- Lower of two plates that form a drone's hub; 120 a year, used outdoors. Origin at the centre, nose toward -y, mm.
- Eight arms, at 22.5° and every 45° on. Clamps with 42 x 8 feet stand on top at radius 143 and 179, each with M3 screws on the arm line and 17 either side.
- M3 posts: (±40, ±58), (±22, ±22), (±14.5, 107). Sensor: (±14, 94). Regulator, 28 x 46: (96, ±18). Aerials: (±163, 0).
- M4 payload posts: (±96, ±116). 15 kg hangs from the four, and weighs double at full thrust.
- Battery leads are tied down at (±22, 142).
- Boards, 24 x 18, are taped at (0, -100) and (0, -150).
- A live board lies 4 above: an octagon 80 across flats, with a tongue 56 wide to y = 75. Guard it from below.
- The four side arms' plugs, at radius 40 to 56, are reached from below.
- Each arm puts up to 970 N into the plate's plane.

The arms' load lies in the plane, so a thin, strong sheet does it: 7075, 1.9 mm, laser-cut. At the outer clamp row the lobe is 52.6 mm wide less three 3.4 mm holes, which gives 970 / (42.4 x 1.9) = 12 MPa. The lobes narrow to 46 mm at their tips, 2 mm beyond the clamp feet on each side. The payload bends the sheet: at full thrust each post pulls with 2 x 15 x 9.81 / 4 = 74 N, midway along a rim 40 mm wide, less a 4.5 mm hole, that spans 115 mm between two arms. Without help from the upper plate that gives (74 x 115 / 4) / (35.5 x 1.9² / 6) = 100 MPa, about a fifth of 7075-T6's yield strength.

The middle carries little, so I open windows out to radius 128 and keep only what something stands on. That is a 44 mm spine for the taped boards and the sensor, 16 mm spokes under the four standoffs, a 48 mm shelf for the regulator, and a full guard under the live board. The side plugs lie over the windows, within a hand's reach. Window corners have a 7 mm radius. Edges are brushed round where leads lie on them, then the plate is anodised. Two 4.5 mm holes beside each tie point take the cable tie. A 44 mm tab at the nose has two more.

The part in build123d (millimetres):

```python
"""Bottom plate."""

import math
from build123d import *

ARMS = 8
ARM_ANGLES = [270 - 360 / ARMS * (k + 0.5) for k in range(ARMS)]
M3_CLEAR = 3.4
M4_CLEAR = 4.5
PLATE_T = 1.9
HUB_FLAT = 168
LOBE_R, LOBE_W, LOBE_FLARE = 187, 46, 22.5
PLATE_FILLET, LOBE_BLEND, TAB_BLEND = 4, 12, 8
TAB_W, TAB_HOLE_X = 44, 15
FRONT_TAB, FRONT_TAB_HOLE = 192, 183
WINDOW_Y = 107
COVER_SCREW = (40, 58)
HARD_POINT = (96, 116)  # 4 x M4 under the hub, for the load carrier or the legs
BAY_R, BAY_CORNER, SPINE_W, SPOKE_W, SHELF = 128, 7, 44, 16, (82, 48)  # windows of the bottom plate; the four side arm plugs are reached through them
CLAMP_ROWS = (143, 179)
CLAMP_SCREW_Y = 17
PDB_FLAT = 40
PDB_POST = 22
PDB_TONGUE_W, PDB_TONGUE_Y, PDB_FILLET = 56, 75, 2
HALL_Y, HALL_SCREW_X = 94, 14
BEC_X, BEC_SCREW_Y = 96, 18
AERIAL_X = 163
GNSS_SCREW_X = 14.5
ANCHOR_X, ANCHOR_Y, ANCHOR_SPAN = 22, 142, 15.3  # strain relief of the battery leads


def polar(r, angle):
    return r * math.cos(math.radians(angle)), r * math.sin(math.radians(angle))


def corners(x, y):
    return [(x, y), (-x, y), (-x, -y), (x, -y)]


def turned(x, y, angle):
    (a, b), (c, d) = polar(x, angle), polar(y, angle + 90)
    return a + c, b + d


CLAMP_HOLES = [turned(r, y, a) for a in ARM_ANGLES for r in CLAMP_ROWS for y in (-CLAMP_SCREW_Y, CLAMP_SCREW_Y)]
KEY_HOLES = [polar(r, a) for a in ARM_ANGLES for r in CLAMP_ROWS]


def hub_outline(tab):
    """An octagon with a lobe over each arm, and a tab that reaches to y = tab."""
    with BuildSketch() as outline:
        RegularPolygon(HUB_FLAT, ARMS, major_radius=False, rotation=180 / ARMS)
        root = LOBE_W / 2 + (LOBE_R - CLAMP_ROWS[0]) * math.tan(math.radians(LOBE_FLARE))
        with PolarLocations(0, ARMS, ARM_ANGLES[0]):
            Polygon((CLAMP_ROWS[0], -root), (LOBE_R, -LOBE_W / 2), (LOBE_R, LOBE_W / 2), (CLAMP_ROWS[0], root), align=None)
        with Locations((0, tab / 2)):
            Rectangle(TAB_W, abs(tab))
        on_flat = [v for v in outline.vertices() if math.hypot(v.X, v.Y) < HUB_FLAT / math.cos(math.pi / ARMS)]
        tips = [v for v in outline.vertices() if v not in on_flat]
        fillet([v for v in on_flat if abs(v.X) > TAB_W / 2 + 1], LOBE_BLEND)
        fillet([v for v in outline.vertices() if v in on_flat], TAB_BLEND)
        fillet([v for v in outline.vertices() if v in tips], PLATE_FILLET)
    return outline.sketch


HALL_SCREWS = [(HALL_SCREW_X, HALL_Y), (-HALL_SCREW_X, HALL_Y)]
BEC_SCREWS = [(BEC_X, BEC_SCREW_Y), (BEC_X, -BEC_SCREW_Y)]
GNSS_SCREWS = [(GNSS_SCREW_X, WINDOW_Y), (-GNSS_SCREW_X, WINDOW_Y)]
AERIALS = [(AERIAL_X, 0), (-AERIAL_X, 0)]
POSTS = corners(*COVER_SCREW)
BOTTOM_SCREWS = [*POSTS, *HALL_SCREWS, *BEC_SCREWS, *GNSS_SCREWS, *AERIALS, *KEY_HOLES]
PDB_POSTS = corners(PDB_POST, PDB_POST)
ANCHOR_HOLES = [(side * ANCHOR_X + x, ANCHOR_Y) for side in (1, -1) for x in (-ANCHOR_SPAN / 2, ANCHOR_SPAN / 2)]


def bays():
    """The windows between a spine, four spokes under the standoffs, the regulator's shelf and a guard under the distribution board."""
    with BuildSketch() as windows:
        Circle(BAY_R)
        add(board_outline(), mode=Mode.SUBTRACT)
        Rectangle(SPINE_W, 2 * HUB_FLAT, mode=Mode.SUBTRACT)
        for x, y in POSTS[:2]:
            Rectangle(2 * HUB_FLAT, SPOKE_W, rotation=math.degrees(math.atan2(y, x)), mode=Mode.SUBTRACT)
        with Locations((SHELF[0], 0)):
            RectangleRounded(BAY_R, SHELF[1], BAY_CORNER, align=(Align.MIN, Align.CENTER), mode=Mode.SUBTRACT)
        offset(amount=-BAY_CORNER)
        offset(amount=BAY_CORNER)  # rounds every corner
    return windows.sketch


def board_outline():
    with BuildSketch() as outline:
        RegularPolygon(PDB_FLAT, ARMS, major_radius=False)
        Rectangle(PDB_TONGUE_W, PDB_TONGUE_Y, align=(Align.CENTER, Align.MIN))
        fillet(outline.vertices(), PDB_FILLET)
    return outline.sketch


with BuildPart() as plate:
    with BuildSketch():
        add(hub_outline(-FRONT_TAB))
        add(bays(), mode=Mode.SUBTRACT)
    extrude(amount=PLATE_T)
    with Locations(Plane.XY.offset(PLATE_T)):
        with Locations(*CLAMP_HOLES, *BOTTOM_SCREWS, *PDB_POSTS):
            Hole(M3_CLEAR / 2)
        with Locations((TAB_HOLE_X, -FRONT_TAB_HOLE), (-TAB_HOLE_X, -FRONT_TAB_HOLE), *ANCHOR_HOLES, *corners(*HARD_POINT)):
            Hole(M4_CLEAR / 2)

result = plate.part
```
